This is the front half of a welding robot's forearm, a hollow link between another tube and the wrist's head. The joint faces are 262 mm apart and parallel. Both neighbours have a 102 H7 recess, eight M6 threads on a 132 mm circle, and a 6 mm dowel on that circle standing 6 mm out. The other tube's recess is 5 mm deep. The head's also holds the 8 mm ring that carries the cable liner, which leaves 4.2 mm for our spigot, and the spigot must keep that ring in. Counted from the dowel, the threads lie at 30 and 60 degrees in each quarter. Their faces are 154 mm across. The screws can only be reached from this part's side.

Inside run a 56 mm cable liner, its axis 14 mm below ours, and a 16 mm bundle of leads at 34 mm radius. The worst bending is 570 N m at the rear joint, with 112 N m of twist. Every kilogram here loads the shoulder at more than a metre. Painted, in spatter. 300 a year.

Weight far out on the arm asks for aluminium. Turned from a 154 mm bar, this part would start at over 13 kg and end near 3, so I cast it in A356 in sand and turn only the ends and the bore.

Liner and leads both reach 42 mm from the axis, so the bore is 88 mm, with 2 mm to spare. Outside, the tube is eight-sided, 104 mm over its main flats. Even a round 104/88 tube would see only 570,000 / 53,800 = 11 MPa, so the wall of 8 mm and more is there for stiffness and sound casting. Two corners lie on the parting, so the pattern draws.

Each end has a flange 154 mm across and 14 mm thick, with a spigot 4 mm long that centres the joint. The front one also keeps the liner's ring in, with 0.2 mm of play. The screws enter from behind the flanges. The cast collar at each flange's root stops at 60 mm radius, which leaves 1 mm to the 10 mm heads. A reamed hole in each face slips over the neighbour's dowel.

CAD program (build123d, mm):

```python
"""Front tube. Its rear joint face lies on z = 0 and the head's on z = 262; the dowels' holes lie 27.4 degrees from x."""

import math
from typing import NamedTuple
from build123d import *

X, Y, Z = Vector(1, 0, 0), Vector(0, 1, 0), Vector(0, 0, 1)
STOCK = 3  # on cast faces that are machined
DRAFT = 1
LEAD_IN = 0.5
EDGE_BREAK = 0.5  # on cut edges that a hand meets
PITCH = {3: 0.5, 4: 0.7, 5: 0.8, 6: 1, 8: 1.25, 10: 1.5, 12: 1.75, 16: 2}
CLEAR = {3: 3.4, 4: 4.5, 5: 5.5, 6: 6.6, 8: 9, 10: 11, 12: 13.5, 16: 17}
DOWEL = {3: 8, 4: 10, 5: 12, 6: 12, 8: 20, 10: 24, 12: 24}  # ISO 2338: length


def spigot_r(d):
    """A spigot's radius, at the lower limit of h7."""
    return (d - 0.04) / 2


class Holes(NamedTuple):
    """A pattern of like holes. kind: drill, tap, ream, seat (flat-bottomed, with a lead-in) or recess (without one)."""
    spots: list
    out: Vector
    d: float
    depth: float
    kind: str = "drill"
    through: bool = False
    counterbore: tuple = ()
    countersink: float = 0
    fine: float = 0
    lead: float = LEAD_IN
    point: float = 140

    @property
    def pitch(self):
        return self.fine or PITCH[self.d]

    @property
    def core(self):
        return round(self.d - (self.pitch - 0.01 if self.kind == "tap" else 0.2), 1)

    @property
    def drilled(self):
        return self.depth + (2.5 * self.pitch if self.kind == "tap" else 1)


def tapped(spots, out, m, depth, through=False, fine=0):
    return Holes(spots, out, m, depth, "tap", through, fine=fine)


def clearance(spots, out, m, depth, **head):
    return Holes(spots, out, CLEAR[m], depth, through=True, **head)


def reamed(spots, out, d, depth, through=False):
    return Holes(spots, out, d, depth, "ream", through)


def frame(at, out, across=None):
    """A plane whose z is out; its x is the program's x, or y where out runs along x."""
    return Plane(Vector(at), across or (Y if abs(out.X) > 0.9 else X), out)


def polar(r, angle):
    return r * math.cos(math.radians(angle)), r * math.sin(math.radians(angle))


def bolt_circle(plane, pcd, angles):
    return [plane.from_local_coords(polar(pcd / 2, a)) for a in angles]


class Dowel(NamedTuple):
    """Half of it is pressed into one piece; the rest stands out, and clocks the next piece by a reamed hole."""
    at: Vector
    out: Vector
    d: float

    def tight(self, through=0):
        return reamed([self.at], self.out, self.d - 0.02, through or DOWEL[self.d] / 2, bool(through))

    def slip(self, through=0):
        return reamed([self.at], -self.out, self.d + 0.02, through or DOWEL[self.d] / 2, bool(through))

    @property
    def place(self):
        """Its x points away from the pilot's axis, which runs through the origin."""
        return frame(self.at - self.out * (DOWEL[self.d] / 2), self.out, self.at - self.out * self.at.dot(self.out)).location


def between(plane, bolts):
    """On a bolt circle, halfway from the last screw to the first."""
    pcd, angles = bolts[:2]
    return plane.from_local_coords(polar(pcd / 2, (angles[-1] + angles[0]) / 2 + 180))


TUBE_FLATS, TUBE_FACE, TUBE_BORE, TUBE_SPIGOT = 104, 54, 88, (102, 4)
TUBE_FLANGE = (154, 14)
TUBE_BOLTS = (132, [a + 90 * k for k in range(4) for a in (30, 60)])
TUBE_DOWEL = 6  # one in each joint
TUBE_TURN = math.degrees(math.atan2(TUBE_FACE, TUBE_FLATS))  # a tube is cast with two of its corners on the parting
FRONT_TUBE = 262


def corner_arcs(corners, inset=0.0, least=0.5):
    """Each corner (u, v, radius) of an outline that is set in by inset: where its arc starts, passes and ends."""
    points = [Vector(u, v) for u, v, _ in corners]
    turning = math.copysign(1, sum(a.cross(b).Z for a, b in zip(points, points[1:] + points[:1])))
    arcs = []
    for before, at, after, (*_, r) in zip(points[-1:] + points, points, points[1:] + points[:1], corners):
        a, b = (at - before).normalized(), (after - at).normalized()
        bend = math.atan2(a.cross(b).Z, a.dot(b))
        at = at + Z.cross(a + b) * (turning * inset / (1 + a.dot(b)))
        r = max(r - inset * turning * math.copysign(1, bend), least) if r else 0
        reach = r * math.tan(abs(bend) / 2)
        arcs.append((at - a * reach, at + (b - a).normalized() * (r / math.cos(bend / 2) - r), at + b * reach))
    return arcs


def rim(corners, inset=0.0):
    arcs, edges = corner_arcs(corners, inset), []
    for (start, middle, end), following in zip(arcs, arcs[1:] + arcs[:1]):
        if (end - start).length > 1e-6:
            edges.append(Edge.make_three_point_arc(start, middle, end))
        if (following[0] - end).length > 1e-6:
            edges.append(Edge.make_line(end, following[0]))
    return Wire(edges)


def outline(corners, plane=Plane.XY, inset=0.0):
    """The sketch of an outline of straights and arcs."""
    face = Face(rim(corners, inset))
    return plane * (face if face.normal_at().Z > 0 else -face)


def prism(corners, plane, height, inset=0.0):
    return Solid.extrude(outline(corners, plane, inset), plane.z_dir * height)


def turned(profile, plane=Plane.XY):
    """(radius, height) revolved about the plane's z."""
    return plane * Solid.revolve(Face(Wire.make_polygon([(r, 0, z) for r, z in profile])), 360, Axis.Z)


def rod(d, plane, low, high):
    return Solid.make_cylinder(d / 2, high - low, plane.offset(low))


def wedge(axis, pull, low, high, at=(0, 0, 0), reach=260):
    """All between low and high along axis, narrowing both ways along the pull: it gives those two faces their draft."""
    lean = reach * math.tan(math.radians(DRAFT))
    corners = [(low, 0, 0), (low + lean, -reach, 0), (high - lean, -reach, 0), (high, 0, 0), (high - lean, reach, 0), (low + lean, reach, 0)]
    return prism(corners, Plane(Vector(at), axis, axis.cross(pull)).offset(-reach), 2 * reach)


def hole_profile(h):
    r = h.d / 2
    if h.kind == "seat":
        mouth = [(r + h.lead, 0), (r, -h.lead)]
    elif h.counterbore:
        mouth = [(h.counterbore[0] / 2, STOCK), (h.counterbore[0] / 2, -h.counterbore[1]), (r, -h.counterbore[1])]
    elif h.countersink:
        mouth = [(h.countersink / 2, 0), (r, r - h.countersink / 2)]
    else:
        mouth = [(r, STOCK * (h.kind == "tap" and h.through))]
    point = math.tan(math.radians(90 - h.point / 2))
    if h.through:
        bottom = [(r, -h.depth - 2), (0, -h.depth - 2)]
    elif h.kind == "tap":
        bottom = [(r, -h.depth), (h.core / 2, -h.depth), (h.core / 2, -h.drilled), (0, -h.drilled - point * h.core / 2)]
    elif h.kind == "ream":
        bottom = [(r, 0.5 - h.drilled), (h.core / 2, 0.5 - h.drilled), (h.core / 2, -h.drilled), (0, -h.drilled - point * h.core / 2)]
    elif h.kind in ("seat", "recess"):
        bottom = [(r, -h.depth), (0, -h.depth)]
    else:
        bottom = [(r, -h.drilled), (0, -h.drilled - point * r)]
    return [(0, mouth[0][1]), *mouth, *bottom]


def drill(*patterns):
    """Cuts hole patterns into the part that is being built."""
    for h in patterns:
        with Locations(*[frame(p, h.out).location for p in h.spots]):
            add(turned(hole_profile(h)), mode=Mode.SUBTRACT)


def octagon():
    a, b = TUBE_FLATS / 2, TUBE_FACE / 2
    corners = [Vector(u, v).rotate(Axis.Z, 90 * k + TUBE_TURN) for k in range(4) for u, v in ((a, -b), (a, b))]
    return [(p.X, p.Y, 6) for p in corners]


def top_circle(z, bolts):
    return bolt_circle(Plane.XY.offset(z), *bolts)


TUBE_COLLAR = (60, 3)  # the cast root of a flange stands this far proud of the face that bears the screws
TUBE_ANGLES = (TUBE_BOLTS[0], [a + TUBE_TURN for a in TUBE_BOLTS[1]])


def tube_end(spigot):
    """A flange's section, with its joint face on z = 0 and the tube above."""
    (r, t), (pilot, length), bore = (TUBE_FLANGE[0] / 2, TUBE_FLANGE[1]), TUBE_SPIGOT, TUBE_BORE / 2
    male = spigot_r(pilot) - 0.01
    joint = [(bore, -length), (male - LEAD_IN, -length), (male, LEAD_IN - length), (male, 0)] if spigot else [(bore, length + 1), (pilot / 2, length + 1), (pilot / 2, LEAD_IN), (pilot / 2 + LEAD_IN, 0)]
    return [*joint, (r - 1, 0), (r, 1), (r, t - EDGE_BREAK), (r - EDGE_BREAK, t), (bore, t)]


def tube_dowel(z, out):
    return Dowel(between(Plane.XY.offset(z), TUBE_ANGLES), out, TUBE_DOWEL)


def tube_holes(length, spigot):
    """The screws' holes in the rear and the front flange, and the dowels'."""
    front = clearance(top_circle(length, TUBE_ANGLES), Z, 6, TUBE_FLANGE[1]) if spigot else tapped(top_circle(length, TUBE_ANGLES), Z, 6, TUBE_FLANGE[1], True)
    return clearance(top_circle(0, TUBE_ANGLES), -Z, 6, TUBE_FLANGE[1]), front, tube_dowel(0, Z).slip(), tube_dowel(length, -Z).slip() if spigot else tube_dowel(length, Z).tight()


length = FRONT_TUBE
spigot = True

with BuildPart() as tube:
    extrude(outline(octagon(), Plane.XY.offset(10)), length - 20)
    add(turned(tube_end(True)))
    add(turned([(r, length - z) for r, z in tube_end(spigot)]))
    collar = TUBE_FLANGE[1] + TUBE_COLLAR[1]
    for low, high in ((7, collar), (length - collar, length - 7)):
        add(rod(2 * TUBE_COLLAR[0], Plane.XY, 0, length) & wedge(Z, X, low, high))
    Hole(TUBE_BORE / 2)
    drill(*tube_holes(length, spigot))

result = tube.part
```
